Last gear of a robot vacuum's wheel drive: it turns the wheel's axle. Datum: the face of the inner axle bush, z outward along the axle, mm.

- Mating pinion: acetal, module 0.8, 12 teeth, 20 degrees, profile shift +0.3, from z 0.5 to 6.0, centre distance 23.6. The pair must reduce by about 3.9 to 1.
- Axle: 3.96 across, with a knurled collar, 5.0 across, from z 0.6 to 5.1. The gear goes on from the outer end.
- Outer bush face: z 6.4. Both bushes are 8 across.
- Gearbox wall: radius 20.5 about the axle.
- Another wheel sweeps above z 6.0, to within 8.2 of the axle's centre.

Torque on the axle is 0.11 N m running and 0.78 N m in a stall, at about 80 rpm, greased once for life. 600,000 a year.

With 12 teeth on the pinion, 47 teeth give 3.92 to 1, and a profile shift of -0.3 keeps the centre distance at 23.6 mm. The tip radius is 19.4 mm, about 1.1 mm inside the wall.

Nylon runs well against the acetal pinion, and moulding gives finished teeth. In a stall the tooth force is 775 N mm / 18.8 mm = 41 N. With a 4.8 mm face and a tooth form factor of about 0.4, the root sees 41 / (4.8 x 0.8 x 0.4) = 27 MPa, which nylon bears for the moment a stall lasts.

Both faces are recessed by 1.2 mm between hub and rim, leaving a 2.4 mm web so that the teeth cool evenly and stay round. The 10 mm hub is 5.9 mm long and runs between the bushes with 0.5 mm of play in all, so it also locates the axle endwise.

A 4.92 mm bore presses onto the knurled collar. It ends in a 1 mm floor that stops on the collar's end and sets the gear's position.

The part in build123d (millimetres):

```python
"""Axle gear. Here the inner bush's face lies at z 2, so every z is 2 mm more than in the brief."""

import math
from build123d import *

DRAFT = 1.0
SIDES = (1, -1)  # left, right


def polar(r, angle, centre=(0, 0)):
    return centre[0] + r * math.cos(math.radians(angle)), centre[1] + r * math.sin(math.radians(angle))


WHEEL_STAGES = ((0.5, 12, 47), (0.6, 13, 50), (0.8, 12, 47))  # module, pinion, wheel
SHIFT = 0.3
CASE_H = 12


def disc(d, at=(0, 0), bore=0.0):
    with BuildSketch() as shape:
        with Locations(at):
            Circle(d / 2)
            if bore:
                Circle(bore / 2, mode=Mode.SUBTRACT)
    return shape.sketch


def teeth(module, count, shift):
    """Involute teeth of 20 degrees with 0.08 module of backlash each; one tooth points along x."""
    pitch = module * count / 2
    base, tip, root = pitch * math.cos(math.radians(20)), pitch + module * (1 + shift), pitch - module * (1.25 - shift)
    involute = lambda r: math.tan(math.acos(base / r)) - math.acos(base / r)
    thick = module * (math.pi / 2 + 2 * shift * math.tan(math.radians(20)) - 0.08)
    half = lambda r: math.degrees(thick / (2 * pitch) + involute(pitch) - involute(max(r, base)))
    low = max(root, base)
    flank = (low, (low + tip) / 2, tip)
    edges = []
    for k in range(count):
        at = lambda r, side, k=k: polar(r, 360 * k / count + side * half(r))
        edges += [Edge.make_three_point_arc(*[at(r, side) for r in flank]) for side in SIDES]
        edges += [Edge.make_line(at(root, side), at(low, side)) for side in SIDES if low > root]
        edges += [Edge.make_line(at(tip, -1), at(tip, 1)), Edge.make_line(at(root, 1), at(root, -1, k + 1))]
    return Face(Wire(edges))


def drawn(sketches, z0, z1, draft=DRAFT, at=Plane.XY):
    """Sketches extruded from z0 to z1; their sides lean in toward z1 by the draft."""
    solids = []
    for sketch in sketches if isinstance(sketches, list) else [sketches]:
        for face in sketch.faces():
            solid = Solid.extrude(Pos(0, 0, z0) * face, (0, 0, z1 - z0))
            if draft:
                sides = [f for f in solid.faces() if abs(f.normal_at().Z) < 0.01]
                solid = solid.draft(sides, Plane((0, 0, z0), z_dir=(0, 0, z1 - z0)), draft)
            solids.append(at * solid)
    return solids


def pull(sketches, z0, z1, draft=DRAFT, mode=Mode.ADD, at=Plane.XY):
    add(drawn(sketches, z0, z1, draft, at), mode=mode)


def cut(sketches, z0, z1, draft=DRAFT, at=Plane.XY):
    pull(sketches, z0, z1, draft, Mode.SUBTRACT, at)


def cones(points, z0, z1, d, draft=DRAFT):
    """Round posts from z0 to z1, d across at their tips."""
    high = abs(z1 - z0)
    root = d / 2 + high * math.tan(math.radians(draft))
    planes = [Plane((x, y, z0), x_dir=(0.6, 0.8, 0), z_dir=(0, 0, z1 - z0)) for x, y in points]
    return [Solid.make_cone(root, d / 2, high, p) if draft else Solid.make_cylinder(d / 2, high, p) for p in planes]


def posts(points, z0, z1, d, draft=DRAFT, mode=Mode.ADD, at=Plane.XY):
    add([at * post for post in cones(points, z0, z1, d, draft)], mode=mode)


def holes(points, z0, z1, d, draft=0.0, at=Plane.XY):
    posts(points, z0, z1, d, draft, Mode.SUBTRACT, at)


def lead_in(points, z, way, d, size=0.3, at=Plane.XY):
    """Chamfers the mouths at z of holes that run in along way, 1 or -1."""
    holes(points, z, z + way * size, d, 45, at)


CENTRE = [(0, 0)]
COLLAR = (2.6, 7.1)

module, _, wheel = WHEEL_STAGES[2]
with BuildPart() as gear:
    pull(teeth(module, wheel, -SHIFT), 2.6, 7.4, 0)
    cut(disc(30, bore=10), 2.6, 3.8, 0)
    cut(disc(30, bore=10), 7.4, 6.2, 0)
    posts(CENTRE, 2.2, 8.1, 10, 0)
    holes(CENTRE, 0, COLLAR[1], 4.92)  # it stops on the axle's collar
    lead_in(CENTRE, 2.2, 1, 4.92, 0.4)
    holes(CENTRE, 0, CASE_H, 4.1)

result = gear.part
```
